A gloved hand turns this ring to draw a motor drive onto a surgical instrument, and turns it back to push the two apart, since their connectors hold tight. Taking the end of the instrument's neck as zero, the neck has an M56 x 1.5 thread from 5.5 mm below up to zero and a 64 mm shoulder at 8 mm below; the drive lies on it with a flange 54 mm across and 2 mm thick, continues above that at 50 mm, and has a can, 64 mm outside and 60 mm inside, that begins 4 mm up. The ring stays on the drive when that comes off, carries a tool of less than 1 kg, is wiped clean, and is needed eight times a year.

One ring has to pull and push, so it works as a captive union nut. Inside, a lip with a 50.5 mm bore reaches over the drive's 54 mm flange and presses it down. When the ring is unscrewed, its outer shoulder, 0.2 mm below the can's edge, lifts the can and with it the drive.

The thread engages over 5 mm, more than three turns, which is ample for a light tool tightened by hand. Above the shoulder a 59.7 mm rim fits inside the can and covers the gap.

The outside is 64 mm, flush with its neighbours. For wet gloves I mill nine notches, 10.6 mm wide and 2 mm deep, into the lower part. They leave 2 mm of wall over the thread.

I turn the ring from 6061 bar and polish it, so that it wipes clean.

The part in build123d (millimetres):

```python
"""Coupling ring. The bright, notched union nut, captive on the drive: it draws the drive onto the tool, and jacks it off again. The end of the tool's neck, the brief's zero, lies at z = 104 here."""

from build123d import *

EDGE = 0.3
CAN_D = 64
BAND_AT = 96
CAN_AT = 108
NECK_THREAD = (56, 1.5)
NECK_TOP = 104
DRIVE_PILOT = (50, 2)
DRIVE_FLANGE = (54, 2)
WALL = 2
CUT = Mode.SUBTRACT


def half_section(start, outside, inside=(), edge=EDGE):
    """The section of a turned piece: from start, each (diameter, end) of the outside and of the bore, with the outer corners chamfered."""
    def steps(rows):
        return [(d / 2, z) for (d, end), begin in zip(rows, [start, *(z for _, z in rows)]) for z in (begin, end)]
    corners = steps(outside) + steps(inside or [(0, outside[-1][1])])[::-1]
    corners = [Vector(p) for p, q in zip(corners, corners[-1:] + corners) if p != q]
    points = []
    for before, at, after in zip(corners[-1:] + corners, corners, corners[1:] + corners[:1]):
        size = min(edge, (at - before).length / 3, (after - at).length / 3)
        if at.X > 0 and size > 0.1 and (at - before).cross(after - at).Z > 0:
            points += [at + (before - at).normalized() * size, at + (after - at).normalized() * size]
        else:
            points.append(at)
    with BuildSketch(Plane.XZ) as sketch:
        Polygon(*points, align=None)
    return sketch.sketch


thread, lip = NECK_THREAD[0], NECK_TOP + DRIVE_FLANGE[1]
with BuildPart() as ring:
    revolve(half_section(BAND_AT + 0.2, [(CAN_D, CAN_AT - 0.2), (CAN_D - 2 * WALL - 0.3, CAN_AT + 3)], [(thread, lip - 2.5), (thread + 0.6, lip), (DRIVE_PILOT[0] + 0.5, CAN_AT + 3)]), axis=Axis.Z)
    with BuildSketch(Plane.XY.offset(BAND_AT)):
        with PolarLocations(CAN_D / 2 + 3, 9, 20):
            RectangleRounded(10, 11, 2.6)
    extrude(amount=7, mode=CUT)

result = ring.part
```
